- A rear spoiler for a child's model car, put on by the child with craft glue.
- Measured from the floor under the front axle's middle: y back, z up.
- It sits on a flat rear panel, outer face y 123, 161 wide, top edge at z 75.
- The panel has two slits at x ±45, each 16.2 long, with the lower edge at z 57.9. They are 1.1 high at their ends and 3.2 in the middle. Behind the panel, 6 mm is free.
- The car may reach y 160, z 120 and x ±110.
- It carries printed artwork on its outer face.
- Load: knocks from fingers, and the light wires of the control lead resting on it.
- It is packed flat; 50,000 a year.

Nothing here carries more than a finger's knock, so 0.5 mm printed card is enough, die-cut in one piece and packed flat.

The foot is 18 mm high and gives the glue a broad face on the rear panel. It widens from 145 mm at the bottom to 155 mm at the crease. Above that the blade is 27 mm long and leans back 25°, which puts its edge at about y 135 and z 102, well inside the room given.

Glue alone would leave the child to find the position. Two tongues, 16 mm wide and 5 mm long, fold forward from the foot's lower edge into the slits. They set the height and the middle, and hold the piece while the glue dries. Each tapers by 0.5 mm a side and has rounded corners, so it finds its slit, and it fits in the 6 mm behind the panel.

The part in build123d (millimetres):

```python
"""Spoiler."""

from build123d import *

CARD = 0.5  # glossy card of the body
CORNER_R = 2  # corners of tabs and flaps
TONGUE_L = 5
TAIL_Y = 123
SPOILER_W, SPOILER_L, SPOILER_Z, SPOILER_LEAN = 155, 27, 77, 25
SPOILER_FOOT, SPOILER_TONGUE_X, SPOILER_TONGUE_W = 18, 45, 16


def turned(plane, angle, t, radius):
    """The plane of the panel that follows a crease along the x axis of plane, and the crease's own axis."""
    axis = Axis(plane.origin + plane.z_dir * (t + radius if angle > 0 else -radius), plane.x_dir * (1 if angle > 0 else -1))
    origin = axis.position + (plane.origin - axis.position).rotate(Axis((0, 0, 0), axis.direction), abs(angle))
    return Plane(origin, plane.x_dir, plane.z_dir.rotate(Axis((0, 0, 0), axis.direction), abs(angle))), axis


def strip(plane, x0, x1, z0, z1):
    """An upright rectangle on the x axis of plane."""
    return Face(Wire.make_polygon([plane.from_local_coords(p) for p in ((x0, 0, z0), (x1, 0, z0), (x1, 0, z1), (x0, 0, z1))]))


def crease(plane, a, b, angle, t, radius=None):
    """Folds the board at its edge a-b, which has the panel on its right. Gives the next panel's plane: origin at a, x along the edge."""
    a, b = plane.from_local_coords(Vector(a)), plane.from_local_coords(Vector(b))
    edge = Plane(a, b - a, plane.z_dir)
    following, axis = turned(edge, angle, t, radius or t)
    revolve(strip(edge, 0, (b - a).length, 0, t), axis, abs(angle))
    return following


def panel(plane, corners, t):
    """A flat panel with straight edges."""
    with BuildSketch(plane) as outline:
        Polygon(*corners, align=None)
    extrude(outline.sketch, t, dir=plane.z_dir)


def flap(plane, length, depth, t, slant=0.0):
    """A flap with rounded free corners, on the plane that a crease gives."""
    with BuildSketch(plane) as outline:
        Polygon((0, 0), (length, 0), (length - slant, depth), (slant, depth), align=None)
        fillet(outline.vertices().group_by(Axis.Y)[-1], CORNER_R)
    extrude(outline.sketch, t, dir=plane.z_dir)


def spoiler_tongues(play=0.0):
    """The two ends of each tongue on the lower edge of the spoiler's foot, as x."""
    return [(x + SPOILER_TONGUE_W / 2 + play, x - SPOILER_TONGUE_W / 2 - play) for x in (-SPOILER_TONGUE_X, SPOILER_TONGUE_X)]


foot, half, low = Plane.XZ.offset(-TAIL_Y - CARD), SPOILER_W / 2, SPOILER_Z - SPOILER_FOOT
with BuildPart() as part:
    panel(foot, [(5 - half, low), (half - 5, low), (half, SPOILER_Z), (-half, SPOILER_Z)], CARD)
    for a, b in spoiler_tongues():
        flap(crease(foot, (a, low), (b, low), 90, CARD), SPOILER_TONGUE_W, TONGUE_L, CARD, slant=0.5)
    blade = crease(foot, (-half, SPOILER_Z), (half, SPOILER_Z), -SPOILER_LEAN, CARD)
    panel(blade, [(0, 0), (SPOILER_W, 0), (SPOILER_W, SPOILER_L), (0, SPOILER_L)], CARD)

result = part.part
```
